Inside the welded steel housing of a battery lifter, up to 1.5 kg of electrics need an upright wall. Measure x from the housing's middle and height from its floor; the right side wall is at x = 202 mm. Parts are screwed on with M4 at these points (x, height):

- Front: (41, 88), (185, 88), (-81, 114), (-5, 114), (-39, 158), (0, 158).
- Back: (127, 68), (157, 98), (110, 120), (110, 159).

A pump on rubber mounts needs free space through the full depth up to x = 4 and 78 mm high; its head fills everything left of x = -105. A weld runs along the corner of floor and side wall. Wires cross over the top, below a crossbar at 223 mm. 200 housings are built a year.

One flat plate of 5 mm S235 carries everything, and it is welded to the floor and the right wall. No bends are needed: two welded edges at right angles hold it upright. The 5 mm thickness gives an M4 screw about seven turns of thread, so parts go on from either side without nuts.

The pump shapes the outline. From x = 6 to the right wall the plate stands on the floor. To the left it starts only at a height of 81 mm, 3 mm above the pump's space, and it ends at x = -90, clear of the pump's head. That arm carries the light parts at the left.

The top edge is at 173 mm. That is 14 mm above the highest screw and leaves 50 mm under the crossbar for wires. The lower right corner is cut off by 6 mm to clear the housing's weld, and the arm's corners are rounded.

The outline is laser-cut, the ten holes are drilled and tapped in a jig, and the plate is powder-coated with the housing. The threads are plugged for that, as the coat would keep the screws out.

The part in CadQuery (millimetres):

```python
"""Mounting plate. Drawn flat: its y is the height, with the housing's floor at y = 327. It steps over the pump's motor, and its corner clears the floor's weld."""

import cadquery as cq

M4 = (4, 0.7)
INSIDE_HALF = 202
FLOOR_Z = 322
FLOOR_T = 5
DECK = FLOOR_Z + FLOOR_T
SOCKET_AT = (110, 500)
BOARD_T = 5
BOARD_LEFT = -90
BOARD_TOP = 500
BOARD_STEP = (6, 408)
BOARD_SNIPE = 6
RAIL_X = 113
RAIL_Z = 415
RAIL_SCREW = 72
DUCT_RISE = 70
CONNECTOR_SCREWS = (-7, 32)
PANEL_PLUG_AT = (-32, RAIL_Z + DUCT_RISE)
REAR_PLUG_AT = (SOCKET_AT[0], 454)
BACK_UP_AT = (-43, 441)
BACK_UP_SCREW = 38
LOAD_SWITCH_AT = (142, 410)
LOAD_SWITCH_SCREW = 15
RAIL_SCREWS = [(RAIL_X + s * RAIL_SCREW, RAIL_Z) for s in (-1, 1)]
FRONT_FEET = [*[(BACK_UP_AT[0] + s * BACK_UP_SCREW, BACK_UP_AT[1]) for s in (-1, 1)], *[(PANEL_PLUG_AT[0] + x, PANEL_PLUG_AT[1]) for x in CONNECTOR_SCREWS]]
BACK_FEET = [*[(LOAD_SWITCH_AT[0] + s * LOAD_SWITCH_SCREW, LOAD_SWITCH_AT[1] + s * LOAD_SWITCH_SCREW) for s in (-1, 1)], *[(REAR_PLUG_AT[0], REAR_PLUG_AT[1] + z) for z in CONNECTOR_SCREWS]]
BOARD_THREADS = RAIL_SCREWS + FRONT_FEET + BACK_FEET

plate = (
    cq.Workplane("XY")
    .polyline([
        (BOARD_STEP[0], DECK),
        (INSIDE_HALF - BOARD_SNIPE, DECK),
        (INSIDE_HALF, DECK + BOARD_SNIPE),
        (INSIDE_HALF, BOARD_TOP),
        (BOARD_LEFT, BOARD_TOP),
        (BOARD_LEFT, BOARD_STEP[1]),
        BOARD_STEP,
    ])
    .close()
    .extrude(BOARD_T)
    .edges("|Z")
    .filter(lambda e: e.Center().x < BOARD_STEP[0] + 1 and e.Center().y > DECK + 1)
    .fillet(6)
    .faces(">Z")
    .workplane(origin=(0, 0, BOARD_T))
    .pushPoints(BOARD_THREADS)
    .hole(M4[0])
)

result = plate
```
